Two people carry a full stock pot by a pair of these, one on each side. Take the pot's axis and the height of the rivet row as datums.

- Fits a copper wall of 179 mm outside radius and 2.5 mm thickness.
- Held by three soft copper rivets, 6.35 mm in the shank, on the rivet row at −18°, 0° and +18°. They are pushed through from inside the pot and closed on this part.
- If one carrier lets go, one handle takes 500 N straight up at its grip, without lasting bend.
- A hand in a folded cloth needs 40 mm between grip and wall.
- Nothing may reach more than 275 mm from the axis.
- The lid's own grip can stand directly above, its underside 118 mm over the rivet row; leave 30 mm for fingers.
- Hot, wet kitchen; polished by hand.
- 600 a year.

A loop and a plate curved to the wall are needed in one strong piece, so I cast it in brass, CC754S, by lost wax. The wax die opens square to the loop.

The loop leans out 37° from upright. This puts the 15.5 mm round grip 46 mm clear of the wall (about 35 mm at the loop's shoulders), 241 mm from the axis at its outside, and 37 mm below the lid's grip. Its legs are deeper than they are wide, because the load bends them toward the wall: at 8.5 × 12.5 mm, with 250 N on a 27 mm lever, they see about 50 MPa. Cast brass yields at about 80 MPa or more. The roots swell to 17 × 22 mm and blend into the plate with a 4.5 mm radius.

The plate is 140 mm long, 32 mm high and 5 mm thick. Its top edge lies 16 mm above the rivets and takes the tipping load against the wall. Three drilled 6.5 mm holes have 90° countersinks, 12.5 mm wide and 3 mm deep, for the rivets' tails. The lower edge is scalloped to a central point.

The part in CadQuery (millimetres):

```python
"""Body handle."""

from math import cos, dist, hypot, radians, sin
import cadquery as cq

BODY_R = 179
PLATE_T = 5
PLATE_END_X, PLATE_END_R, PLATE_END_ARC = 54, 16, 205
POINT_DROP = 15.5
PLATE_ROUND, PLATE_BLEND = 3.5, 4.5
BODY_RIVETS = (-18, 0, 18)  # degrees round the wall
BODY_LOOP_ROOT = (-180, 3)  # y, z
BODY_LOOP_LEAN = 37  # from upright, which leaves 46 behind the grip for a gloved hand
BODY_LOOP = [  # across, along, wide, deep: from the root to the middle of the grip
    (25.5, -6, 5, 7), (27, -3, 13, 18), (29.5, 2.5, 17, 22), (36, 14, 14, 16), (43.5, 28.5, 10, 13.5), (48.5, 43.5, 8.5, 12.5),
    (49.5, 57, 8.5, 11.5), (47.5, 69.5, 9, 11), (40.5, 80, 10.5, 11), (30, 85.5, 12.5, 12.5), (15.5, 88, 14.5, 14.5), (0, 88, 15.5, 15.5)]
BODY_HOLE, BODY_SINK = 6.5, 12.5  # the hole is for a 1/4 in shank


def radial(angle, r, z=0):
    """A workplane at radius r, turned by angle from the front; its z axis points outward."""
    a = radians(angle)
    return cq.Workplane(cq.Plane(
        origin=(r * sin(a), -r * cos(a), z), xDir=(cos(a), sin(a), 0), normal=(sin(a), -cos(a), 0)))


def loop_rows(half):
    return [(-x, *rest) for x, *rest in half] + half[-2::-1]


def loop(half, root, lean):
    """A loop that leans out from its root, away from the wall, lofted through oval sections."""
    rows = loop_rows(half)
    points = [(x, y) for x, y, *_ in rows]
    params = [0.0]
    for a, b in zip(points, points[1:]):
        params.append(params[-1] + dist(a, b))
    path = cq.Edge.makeSpline([cq.Vector(x, y, 0) for x, y in points], parameters=params)
    sections = [
        cq.Wire.makeEllipse(
            deep / 2, wide / 2, cq.Vector(x, y, 0),
            path.tangentAt(t, mode="parameter"), cq.Vector(0, 0, -1))
        for t, (x, y, wide, deep) in zip(params, rows)
    ]
    place = cq.Location((0, *root), (1, 0, 0), 90 + lean)
    return cq.Workplane(obj=cq.Solid.makeLoft(sections).moved(place))


def curved_plate(outline, r, thickness, rounding):
    """The outline laid on a wall of radius r, with its front edges rounded."""

    def on_front(edge):
        middle = edge.positionAt(0.5)
        return hypot(middle.x, middle.y) > r + thickness - 0.1

    return (
        outline.extrude(2 * r)
        .intersect(cq.Workplane("XY").cylinder(r, r + thickness))
        .cut(cq.Workplane("XY").cylinder(r, r))
        .edges().filter(on_front)
        .fillet(rounding)
    )


def blended(plate, bow, r, blend):
    """A loop blended into its plate."""
    bow = bow.cut(cq.Workplane("XY").cylinder(r, r + 1))

    def on_joint(edge):
        middle = cq.Vertex.makeVertex(*edge.positionAt(0.5).toTuple())
        return all(middle.distance(body.val()) < 0.01 for body in (plate, bow))

    return bow.union(plate).edges().filter(on_joint).fillet(blend)


def body_handle_casting():
    def end(angle):
        a = radians(angle)
        return PLATE_END_X + PLATE_END_R * cos(a), PLATE_END_R * sin(a)

    outline = (
        cq.Workplane("XZ")
        .moveTo(0, PLATE_END_R)
        .lineTo(PLATE_END_X, PLATE_END_R)
        .threePointArc(end(90 - PLATE_END_ARC / 2), end(90 - PLATE_END_ARC))
        .tangentArcPoint((0, -POINT_DROP), relative=False)
        .mirrorY()
    )
    plate = curved_plate(outline, BODY_R, PLATE_T, PLATE_ROUND)
    bow = loop(BODY_LOOP, BODY_LOOP_ROOT, BODY_LOOP_LEAN)
    return blended(plate, bow, BODY_R, PLATE_BLEND)


result = body_handle_casting()
for angle in BODY_RIVETS:
    result = (
        result.copyWorkplane(radial(angle, BODY_R + PLATE_T))
        .pushPoints([(0, 0)])
        .cskHole(BODY_HOLE, BODY_SINK, 90, 2 * PLATE_T)
    )
```
